Users lift the lid of this lab instrument by its front corners, and the lid's edge sits only 3 mm above the deck. Design the recess that lets fingers in under it, one at each side: 800 a year.

Measure down from the deck's top and inward from the cabinet's outer side face. The deck, 1.5 mm steel, is cut away 14 mm inward over a length of 36 mm. The side panel, also 1.5 mm, is open over the same length down to 28 mm. On the right, lock parts begin 20.5 mm inward. A release rod passes through a 4 mm hole there, 34 mm down and 2 mm from the opening's rear end, and must stay free. The recess joins the deck's underside. It sees fingertips and spilled buffer, and no other load.

The recess needs a back, two ends and a floor, and stays open toward the side panel. All four come from one 1.5 mm steel blank, laser cut, with three bends off the back wall. It is welded under the deck and coated with it, so the colour matches and the weld is covered.

Inside it is 36 mm long and 12.5 mm deep, up to the side panel's inner face; with the panel's thickness a finger has 14 mm. The floor lies 28 mm below the deck's top, level with the bottom of the panel's opening, so liquid can run out sideways. Its underside is at 29.5 mm, which leaves 2.5 mm above the rod's hole. The back leaves 5 mm to the lock.

The part is symmetrical end to end, so one shape serves both sides. Next to the back, the floor stops 1.5 mm short of each end wall to keep the bends apart. The end walls also stop 1.5 mm above the floor there. Carried on to the side panel, these gaps would leave a slot about 2.1 mm wide along each end, over the full depth of 12.5 mm, and spilled buffer would drip through it into the cabinet, where mains wiring runs. So from 3 mm in front of the back onward, the floor reaches 1.5 mm further at each end, up to the end walls, and these reach 3 mm further down, level with the floor's underside. These seams and the hole left at each end's bends, about 3 mm long and 2.1 mm wide, are welded shut before coating. Spills can then leave only by the open side.

The part in FreeCAD (millimetres):

```python
"""Finger pocket under the lid's front corner, open toward +x, the cabinet's outside.
Origin on the floor's top, at the back's inner face and midway between the ends; z points up.
It lies 28 mm below the deck's top and 14 mm inward from the cabinet's outer side face."""

import FreeCAD as App
import Part
from FreeCAD import Vector

WIDTH = 290
SHEET = 1.5
BEND_R = 1.5
INNER = WIDTH / 2 - SHEET
DECK = 286
UNDER_DECK = DECK - SHEET
POCKET_X, POCKET_Y, POCKET_Z = 131, (63, 99), 258
SEAM_X = 3  # from here on, clear of the bends, the floor meets the end walls


def folded(corners, along, t=SHEET):
    """Sheet folded through these corners of its inner face, the metal on their left, extruded along this vector."""
    left = [along.cross(b - a).normalize() for a, b in zip(corners, corners[1:])]
    pairs = list(zip(left[:1] + left, left + left[-1:]))
    behind = [p + (m + n) * (t / (1 + m.dot(n))) for p, (m, n) in zip(corners, pairs)]
    section = Part.Face(Part.makePolygon(corners + behind[::-1] + corners[:1]))
    sheet = section.extrude(along)
    for p, q in list(zip(corners, behind))[1:-1]:
        for corner, radius in ((p, t), (q, 2 * t)):
            middle = corner + along * 0.5
            edges = [e for e in sheet.Edges if e.CenterOfMass.distanceToPoint(middle) < 1e-5]
            sheet = sheet.makeFillet(radius, edges)
    return sheet


half, deep, high = (POCKET_Y[1] - POCKET_Y[0]) / 2, INNER - POCKET_X, UNDER_DECK - POCKET_Z
walls = folded(
    [Vector(deep, -half, BEND_R), Vector(0, -half, BEND_R), Vector(0, half, BEND_R), Vector(deep, half, BEND_R)],
    Vector(0, 0, high - BEND_R),
)
side = half - BEND_R
floor = folded(
    [Vector(deep, side, 0), Vector(0, side, 0), Vector(0, side, high)],
    Vector(0, -2 * side, 0),
)
pocket = walls.fuse(floor)
# The floor reaches the end walls, and these reach down to its underside; seams and the holes at the bends are welded shut
for floor_y, wall_y in ((side, half), (-half, -half - SHEET)):
    pocket = pocket.fuse(Part.makeBox(deep - SEAM_X, half - side, SHEET, Vector(SEAM_X, floor_y, -SHEET)))
    pocket = pocket.fuse(Part.makeBox(deep - SEAM_X, SHEET, SHEET + BEND_R, Vector(SEAM_X, wall_y, -SHEET)))
pocket = pocket.removeSplitter()

result = pocket
Part.show(result)
```
